Design the side wall of a show robot's centre body: two a year, one shape for left and right. Coordinates are (forward, up from the floor), in mm.

Inside, M6 threads meet it: floor plate at height 50, x -120, 30, 170 and 340; 20 mm bars at (4, 90), (4, 450), (217, 450), (325, 225), (380, 102) and (-75, 255).

Outside: a crawler on M8 standoffs at (-50, 130), (140, 135), (290, 125), (10, 205), bearing 490 N; M6 tie studs at (180, 300), (352, 206); a strut boss at (238, 359) with a 16 mm spigot and M4 threads 16 mm before and behind, loaded with 1,000 N, 24 mm off the wall; ornaments with M3 threads at x 78, 104, 130, heights 352 and 400.

A 75 mm drive passes through at (88, 290). The front skin follows (-8, 462), (250, 462), (282, 446), (345, 195), (378, 165), (402, 60).

Nearly everything here is a hole at a given place in one plane, so the wall is a flat 3 mm plate of 6061-T6, laser-cut, drilled in a jig and painted. Having no bends, it serves both sides.

The front edge follows the skin. The stud at (352, 206) lies about 10 mm ahead of that line, so a rounded lug of 13 mm radius reaches out to it. Behind, the wall drops to 275 mm, which still covers the bar at 255.

The drive gets an 83 mm opening, 4 mm clear all round. Tie studs are pressed into 6 mm holes; the other screws have clearance holes. The boss's spigot sits in a 16.2 mm hole.

The strut's offset puts 1,000 N x 24 mm = 24 N m into the plate as bending out of its plane. The boss spreads it, but the wall's flexing there is to be tested.

The model, in build123d:

```python
"""Body side."""

import math
from types import SimpleNamespace
from build123d import *

CLEAR = {2: 2.4, 2.5: 2.9, 3: 3.4, 4: 4.5, 5: 5.5, 6: 6.6, 8: 9}  # screw clearance holes, ISO 273
BEARINGS = {"6802": (15, 24, 5, 17.9), "6804": (20, 32, 7, 23.8), "6901F": (12, 24, 6, 15.8), "6004": (20, 42, 12, 27), "6004NR": (20, 42, 12, 27)}  # bore, outside, width, inner ring
LEAD_ANGLE = 60
LARGE = SimpleNamespace(name="Large", flange=90, circle=80, bolts=6, bolt=5, ring=8, body=68, out=52, face=28, disc=12, out_circle=40, pilot=62, shell=74, lip=12,
                        stator=60, rotor=37, stack=22, cap=72, cap_circle=66, bearing="6804", bore=16, sleeve=15, sleeve_wall=1, seal=(26, 4), sleeve_seal=21, brake=48,
                        encoder=34.5, track=27, pole=1.5, board=70, board_circle=46, cover=75, bush_flange=23,
                        plugs={"bus": (26.5, 153), "motor": (26.5, -LEAD_ANGLE), "brake": (28, LEAD_ANGLE)}, window=(24.5, 13, 18), plug_height=18, plug_pitch=3, core=1.8)
SMALL = SimpleNamespace(name="Small", flange=55, circle=49, bolts=4, bolt=3, ring=5, body=43, out=33, face=22, disc=9, out_circle=25, pilot=40, shell=64,
                        stator=38, rotor=23, stack=12, cap=53, cap_circle=44, bearing="6802", bore=11, sleeve=10, sleeve_wall=0.75, seal=(21, 3), sleeve_seal=14, brake=38,
                        encoder=30, track=22.5, pole=1.28, board=52, board_circle=44, cover=55.5, bush_flange=18,
                        plugs={"bus": (18.75, 180), "motor": (19.5, -LEAD_ANGLE), "brake": (21, LEAD_ANGLE)}, window=(20.2, 10.8, 10.4), plug_height=15, plug_pitch=2.5, core=1.4)
CAP_T = 7
COVER_DEPTH = 35
BUSH_MOUTH = 3
for _m in (LARGE, SMALL):
    _m.journal, _m.seat, _m.width = BEARINGS[_m.bearing][:3]
    _m.wall = 4 + _m.seal[1] + _m.width  # front wall with its seal and bearing
    _m.length = _m.wall + _m.stack + 11
    _m.back = _m.length + CAP_T  # outer face of the cap
    _m.end = _m.back + COVER_DEPTH  # outer face of the cover
    _m.mouth, _m.passage = _m.end + BUSH_MOUTH, _m.sleeve - 2 * _m.sleeve_wall  # where the leads go in, and the bore that they pass
APEX = (88, 290)
MOUNTS = [(-50, 130), (140, 135), (290, 125), (10, 205)]
TIE_EYES = [(180, 300), (352, 206)]
BODY_T = 3
FLOOR_Z = 45
FLOOR_T = 10
SKIN_T = 2
SKIN = [(-8, 462), (250, 462), (282, 446), (345, 195), (378, 165), (402, 60)]
BAR_SIZE = 20
FLOOR_SCREWS = (-120, 30, 170, 340)
COPPER_X = (78, 104, 130)
COPPER_Z = 376
COPPER_LENGTH = 76
TUBE = 50
WAIST = (-110, 510)
BRACE_Z = 255
STRUT_LOW = (238, 359)
BOSS_CIRCLE = 32
BOSS_SPIGOT = (16, 6)
BOTTOM = (Align.CENTER, Align.CENTER, Align.MIN)
Z = Vector(0, 0, 1)


def polar(r, degrees, centre=(0, 0)):
    return centre[0] + r * math.cos(math.radians(degrees)), centre[1] + r * math.sin(math.radians(degrees))


def outline(*corners):
    """A face through corners (x, y) or (x, y, radius)."""
    if sum(a[0] * b[1] - a[1] * b[0] for a, b in zip(corners, corners[1:] + corners[:1])) < 0:
        corners = corners[::-1]
    with BuildSketch() as sketch:
        Polygon(*[c[:2] for c in corners], align=None)
        for x, y, radius in (c for c in corners if len(c) > 2):
            fillet(sketch.vertices().sort_by_distance((x, y, 0))[0], radius)
    return sketch.sketch


def tangents(wheels):
    """For wheels (x, y, r), counter-clockwise: the angle at which a band leaves each for the next."""
    return [math.degrees(math.atan2(b[1] - a[1], b[0] - a[0]) - math.asin((b[2] - a[2]) / math.dist(a[:2], b[:2]))) - 90 for a, b in zip(wheels, wheels[1:] + wheels[:1])]


def band(wheels):
    """The face inside a band that is drawn tight round wheels (x, y, r)."""
    leave = tangents(wheels)
    with BuildSketch() as sketch:
        with BuildLine():
            for k, (a, b) in enumerate(zip(wheels, wheels[1:] + wheels[:1])):
                ThreePointArc(*[polar(a[2], leave[k - 1] + f * ((leave[k] - leave[k - 1]) % 360), a) for f in (0, 0.5, 1)])
                Line(polar(a[2], leave[k], a), polar(b[2], leave[k], b))
        make_face()
    return sketch.sketch


def facing(point, way):
    """A place whose z axis points that way."""
    return Plane(Vector(point), z_dir=Vector(way)).location


def rods(d, length, points, way=Z, mode=Mode.ADD):
    """Round bosses that start at points and run that way."""
    with Locations(*[facing(p, way) for p in points]):
        Cylinder(d / 2, length, align=BOTTOM, mode=mode)


def holes(d, points, way=-Z, depth=None):
    """Holes that enter at points and run that way; without depth, right through the piece."""
    if depth:
        rods(d, depth, points, way, Mode.SUBTRACT)
    else:
        rods(d, 4000, [Vector(p) - way * 2000 for p in points], way, Mode.SUBTRACT)


def on_skin(k, along, inside=0):
    """(x, z, slope) along the k-th face of the front skin, and that far behind it."""
    slope = math.degrees(math.atan2(SKIN[k + 1][1] - SKIN[k][1], SKIN[k + 1][0] - SKIN[k][0]))
    return (*polar(inside, slope - 90, polar(along, slope, SKIN[k])), slope)


SKIN_BARS = [(0, 12), (0, 225), (2, 225), (4, 62)]
CROSS_BARS = [on_skin(k, along, SKIN_T + BAR_SIZE / 2 + 0.05) for k, along in SKIN_BARS] + [(SKIN[0][0] + 12, 90, 0)]
BRACE_X = WAIST[0] + TUBE / 2 + BAR_SIZE / 2


def boss_screws(centre):
    return [polar(BOSS_CIRCLE / 2, angle, centre) for angle in (0, 180)]


def copper_screws(x, z):
    return [(x, z + way * (COPPER_LENGTH / 2 - 14)) for way in (-1, 1)]


with BuildPart() as piece:
    extrude(outline((-152, 38, 5), (402, 38, 5), *[(*p, 4) for p in SKIN[:0:-1]], (*SKIN[0], 3), (SKIN[0][0], 310, 20), (-60, 275, 10), (-98, 275, 10), (-152, 130, 20)), BODY_T)
    extrude(band([(*TIE_EYES[1], 13), (*polar(40, 215, TIE_EYES[1]), 24)]), BODY_T)
    holes(LARGE.cover + 8, [APEX])
    holes(CLEAR[8], MOUNTS)
    holes(CLEAR[6], [(x, FLOOR_Z + FLOOR_T / 2) for x in FLOOR_SCREWS] + [bar[:2] for bar in CROSS_BARS] + [(BRACE_X, BRACE_Z)])
    holes(6, TIE_EYES)
    holes(CLEAR[4], boss_screws(STRUT_LOW))
    holes(BOSS_SPIGOT[0] + 0.2, [STRUT_LOW])
    holes(CLEAR[3], [p for x in COPPER_X for p in copper_screws(x, COPPER_Z)])

result = piece.part
```
